- Keeps sand and fingers out of a computer's sockets in the side of a teaching rover; a teacher opens it by hand, often.
- Window: 58 x 32 in a flat wall 3 thick. Datum: the window's centre on the outer face.
- Sockets: their ends lie 3.5 behind the outer face and, with their board, fill the height from 11 below to 6.5 above the centre.
- Outside: a swinging beam passes 3 off the wall.
- Dry and sandy, up to 35 °C.
- One on each rover, ten rovers a year.

The swinging beam leaves 3 mm, so the plate is 1.8 mm thick and clears it by 1.2. At 64 x 40 mm it overlaps the window by 3 or 4 mm all round, and its edge is bevelled.

Screws would be a nuisance on a cover that is opened often, so it snaps in. The sockets leave room only near the top and bottom edges of the window. There two bars run lengthwise, each 1.2 mm thick and free of the plate over 38 mm. A barb at mid-length stands 0.6 mm past the window's edge. Pushing it through strains the bar by 12 x 1.2 x 0.6 / 38² = 0.6%, which PLA takes repeatedly.

The barbs have 45 degree ramps on the holding side, so a fingernail in the 14 mm notch draws the cover off. Two low ribs centre it sideways. It prints face down with the bars standing up.

The model, in CadQuery:

```python
"""Port cover. Clips over the computer's USB and network sockets on two spring bars; a fingernail in the notch draws it off over their 45 degree ramps. z points into the body."""

import cadquery as cq

WALL = 3  # of the body
FIT = 0.3
PORT_SIZE = (58, 32)
PORT_COVER = (64, 40, 1.8)
CLIP_SPAN, CLIP_T, CLIP_BARB = 38, 1.2, 0.6
SIDES = (-1, 1)


def block(x, y, z):
    """A block between two values on each axis."""
    return (
        cq.Workplane("XY")
        .box(abs(x[1] - x[0]), abs(y[1] - y[0]), abs(z[1] - z[0]), centered=False)
        .translate((min(x), min(y), min(z)))
    )


def about(width, centre=0.0):
    return centre - width / 2, centre + width / 2


w, h, t = PORT_COVER
face = cq.Sketch().rect(w - 2.4, h - 2.4).vertices().fillet(2).reset()
outline = cq.Sketch().rect(w, h).vertices().fillet(3).reset()

p = (
    cq.Workplane("XY")
    .placeSketch(face.moved(cq.Location((0, 0, -t))), outline.moved(cq.Location((0, 0, -0.8))))
    .loft()
)
p = p.union(cq.Workplane("XY").placeSketch(outline).extrude(-0.8))

side, edge, crest, top = PORT_SIZE[0] / 2 - FIT, PORT_SIZE[1] / 2 - FIT, PORT_SIZE[1] / 2 + CLIP_BARB, WALL + 2.6
for s in SIDES:
    rib = block((s * side, s * (side - 1.6)), about(PORT_SIZE[1] - 8), (0, WALL - 0.5))
    bar = block(about(CLIP_SPAN + 6), (s * edge, s * (edge - CLIP_T)), (0, top)).cut(
        block(about(CLIP_SPAN), (s * edge, s * (edge - CLIP_T)), (0, 1.2))
    )
    barb = (
        cq.Workplane("YZ")
        .polyline([(s * a, b) for a, b in [(edge, WALL - FIT), (crest, WALL + CLIP_BARB), (crest, WALL + 0.9), (edge, top)]])
        .close()
        .extrude(3, both=True)
    )
    p = p.union(rib).union(bar.union(barb))

p = p.cut(block(about(14), (-h / 2, 2.5 - h / 2), (-t / 2, 0)))

result = p
```
